A robot arm of about 350 kg hangs from the head of a welded column. This plate is the face it bolts up to, by way of an adapter plate.

Take the arm's vertical axis as the datum, x forward, in mm. The adapter hangs on five M20 studs at (292, -213), (292, 0), (292, 213), (-312, -213) and (-312, 213). Two 12 mm pins at (292, 106) and (-312, -106) locate it, so that a replaced arm comes back to its place. They enter by 12 mm.

The plate is welded in between two side walls 490 mm apart. The throat plate ends at x = -350, and the roof's tip is at x = 340. From there the roof slopes up and back at 45 degrees: 23 mm above the adapter, its inside is at x = 317. The adapter is 504 mm wide and reaches under both walls, whose lower edges lie 0.8 mm above it.

Design for 3.9 kN·m of tilt in any direction. The adapter needs a flat seat. 100 a year.

Welding will pull any plate out of flat, so this one has to be machined afterwards. I start from 25 mm S235, laser-cut to 666 x 490 mm to fill the gap between the walls, and face 2 mm off the underside once the column is welded. It is welded in 2.8 mm proud of the walls' lower edges, so 0.8 mm is left after facing and the adapter bears on this plate alone. The pin holes are reamed in the same set-up, 13 mm deep, so they are square to the finished face.

The remaining 23 mm gives each M20 stud 1.15 diameters of thread. The load is modest: sideways, 3.9 kN·m over the 426 mm between the outer studs is 9.2 kN, shared by two of them, plus about 0.7 kN each from the weight. Thickness is there for flatness and thread length.

The threads go right through, so chips and paint can be cleared from them.

The part in CadQuery (millimetres):

```python
"""Head plate."""

import cadquery as cq

EDGE_BREAK = 0.3
MOUNT_PIN_D = 12
PLATE = 10
HALF_WIDTH = 255
HEAD_X = (-350, 316)
INNER = HALF_WIDTH - PLATE
HEAD_STUDS = [(292, -213), (292, 0), (292, 213), (-312, -213), (-312, 213)]
HEAD_STUD_D = 20
HEAD_PINS = [(292, 106), (-312, -106)]
HEAD_STOCK = 2
HEAD_T = 25

plate = (
    cq.Workplane("XY", origin=(HEAD_X[0], -INNER, HEAD_STOCK))
    .box(HEAD_X[1] - HEAD_X[0], 2 * INNER, HEAD_T - HEAD_STOCK, centered=False)
    .faces("|Z")
    .edges()
    .chamfer(EDGE_BREAK)
)

studs = cq.Workplane("XY").pushPoints(HEAD_STUDS).circle(HEAD_STUD_D / 2).extrude(HEAD_T)

# Pin holes
pins = (
    cq.Workplane("XY", origin=(0, 0, HEAD_STOCK))
    .pushPoints(HEAD_PINS)
    .circle(MOUNT_PIN_D / 2)
    .extrude(MOUNT_PIN_D + 1)
)

result = plate.cut(studs).cut(pins)
```
